Two arms, a cross tie and a middle plate make up each lever under a scale's platform. This is the right-hand arm. Datum: the fulcrum pivot's centre, with y toward the lever's nose.

- Fulcrum pivot: 6 mm square, pressed in, standing on its corner with the working edge down.
- Load pivot: the same, 25 mm along y, with its working edge up and level with the other edge. Its centre is therefore 8.5 mm lower.
- The tie, 4 mm thick and 22 mm high, meets the arm's inner face at y = 51.5.
- The middle plate, 4 mm thick, lies 102 mm to the left and starts at y = 112.
- A hanger with 6 mm between its legs straddles the arm at the fulcrum.
- Room: as far as y = -15 at the fulcrum end, 14 mm above the datum, 23 mm below.
- Load: up to 1,780 N down on the load pivot, if someone stands on one foot over this corner.
- Two per scale, 8,000 a year.

The 25 mm between the pivots sets the scale's ratio, so both seats are broached after bending, and the first bend stays at y = 57, well clear of them. The seats measure 5.91 mm for a 6 mm pivot, with relieved corners that let the knife edges through unharmed.

Mild steel S235, 4 mm thick, leaves 1 mm a side in the hanger. The arm is 22 mm high. The load pivot sits low, so a lug reaches 17 mm below the datum and puts back the depth that the seat takes out. At most 1,780 N x 25 mm = 44.5 N m acts there, on a section modulus of about 320 mm³: 140 MPa.

From y = 57 the arm slants inward, and at 115 it straightens to lie flat against the middle plate, where it can be welded. The slanted run also twists under a one-corner load, so it is the place to test first. The blank is laser cut and bent on the brake.

The model, in FreeCAD:

```python
"""Right lever arm."""

import FreeCAD as App
import Part
from FreeCAD import Vector
from math import atan2, sqrt, tan

PIVOT = 6
PIVOT_SEAT = 5.91
SEAT_RELIEF = 0.8
EDGE = PIVOT / sqrt(2)
LEVER_T = 4
LEVER_H = 22
ARM_X = 102
LOAD_ARM = 25
ARM_BENDS = (57, 115)
ARM_END = 141
ARM_PIVOTS = [(0, 0), (LOAD_ARM, -2 * EDGE)]


def seats(*places, size=PIVOT_SEAT):
    """Square holes for pivots, with reliefs at the corners that let the knife edges pass untouched."""
    across = size * sqrt(2)

    def block(width, height):
        return Part.makeBox(2 * LEVER_T, width, height, Vector(-LEVER_T, -width / 2, -height / 2))

    seat = block(size, size).rotated(Vector(0, 0, 0), Vector(1, 0, 0), 45).multiFuse([
        block(across + SEAT_RELIEF, SEAT_RELIEF),
        block(SEAT_RELIEF, across + SEAT_RELIEF),
    ])
    return Part.makeCompound([seat.translated(Vector(0, y, z)) for y, z in places])


def edges_at(shape, middles):
    """Edges of a shape that have their middles at the given points."""
    return [
        edge for edge in shape.Edges
        if any((edge.CenterOfMass - middle).Length < 1e-3 for middle in middles)
    ]


lap, h, lug = LEVER_T - ARM_X, LEVER_H / 2, -4 * EDGE

# Corners of the strip's two bends, half a thickness either side of its middle
t = LEVER_T / 2
miter = t * tan(atan2(-lap, ARM_BENDS[1] - ARM_BENDS[0]) / 2)
inside = [Vector(-t, ARM_BENDS[0] - miter, 0), Vector(lap + t, ARM_BENDS[1] + miter, 0)]
outside = [Vector(t, ARM_BENDS[0] + miter, 0), Vector(lap - t, ARM_BENDS[1] - miter, 0)]

profile = Part.makePolygon([
    Vector(-t, -h, 0),
    Vector(t, -h, 0),
    outside[0],
    inside[1],
    Vector(lap + t, ARM_END, 0),
    Vector(lap - t, ARM_END, 0),
    outside[1],
    inside[0],
    Vector(-t, -h, 0),
])
arm = Part.Face(profile).extrude(Vector(0, 0, LEVER_H)).translated(Vector(0, 0, -h))
arm = arm.makeFillet(LEVER_T, edges_at(arm, inside))
arm = arm.makeFillet(2 * LEVER_T, edges_at(arm, outside))
ends = [Vector(x, y, z) for x, y in [(0, -h), (lap, ARM_END)] for z in (-h, h)]
arm = arm.makeFillet(3, edges_at(arm, ends))

profile = Part.makePolygon([
    Vector(-t, LOAD_ARM - 18, -h),
    Vector(-t, LOAD_ARM - 6, lug),
    Vector(-t, LOAD_ARM + 6, lug),
    Vector(-t, LOAD_ARM + 18, -h),
    Vector(-t, LOAD_ARM - 18, -h),
])
load_lug = Part.Face(profile).extrude(Vector(LEVER_T, 0, 0))
corners = [Vector(0, LOAD_ARM - 6, lug), Vector(0, LOAD_ARM + 6, lug)]
load_lug = load_lug.makeFillet(8, edges_at(load_lug, corners))

result = arm.fuse(load_lug).cut(seats(*ARM_PIVOTS)).removeSplitter()
Part.show(result)
```
